A manipulator's push buttons sit in a box made of upright rectangular tube, 90 mm fore and aft by 120 mm across, with a 3 mm wall and 6 mm corners. This part closes its top and is what the box hangs from. Two upright support plates, each 6 mm thick and 80 mm apart, stand on it from 15 mm ahead of the box's middle to its front edge. A 35 mm square tube with a 2.5 mm wall, which holds the emergency stop, stands on it 2.5 mm behind the middle. Three 4 mm air tubes run from that stop down into the box. The box and its valves weigh about 1.5 kg, and hands push on the buttons. 25 are needed each year.

Everything meets this part on one of two flat faces, so it is a plain plate, laser-cut from S235. Its outline repeats the box's, 90 × 120 mm with 6 mm corners, and the two are welded flush.

The thickness is 3 mm, as in the box's wall, so a small TIG weld heats both alike. The support plates overlap it by 30 mm, which gives each a useful length of weld, and they stand 14 mm inside the box's sides.

The only opening is a 22 mm hole for the three air tubes, 2.5 mm behind the middle. It lies centrally under the square tube, whose inside is 30 mm wide, so the tube covers it completely. The air lines stay hidden and no dust enters from above.

The model, in FreeCAD:

```python
"""Control cap."""

import FreeCAD as App
import Part
from FreeCAD import Vector

THIN_CAP_T = 3
ARCH_OUTLINE = [(0, 400, 5), (0, 448, 5), (-95, 448, 30), (-150, 531, 70), (-385, 531, 100), (-385, 350), (-337, 350), (-337, 483, 52), (-176, 483, 22), (-121, 400, 78)]
CONTROL_TUBE = (90, 120, 3, 6)
CONTROL_X = -400
BUTTON = (22, 28, 24)
BAR_TUBE = (35, 35, 2.5, 4)

BAR_X_AT = min(c[0] for c in ARCH_OUTLINE) - BAR_TUBE[0] / 2
tube = CONTROL_TUBE
t = THIN_CAP_T
openings = [(BUTTON[0], (BAR_X_AT - CONTROL_X, 0))]

p = Part.makeBox(tube[0], tube[1], t, Vector(-tube[0] / 2, -tube[1] / 2, 0))
p = p.makeFillet(tube[3], [e for e in p.Edges if e.BoundBox.ZLength > t / 2])
for d, at in openings:
    p = p.cut(Part.makeCylinder(d / 2, t + 2, Vector(at[0], at[1], -1)))

result = p
Part.show(result)
```
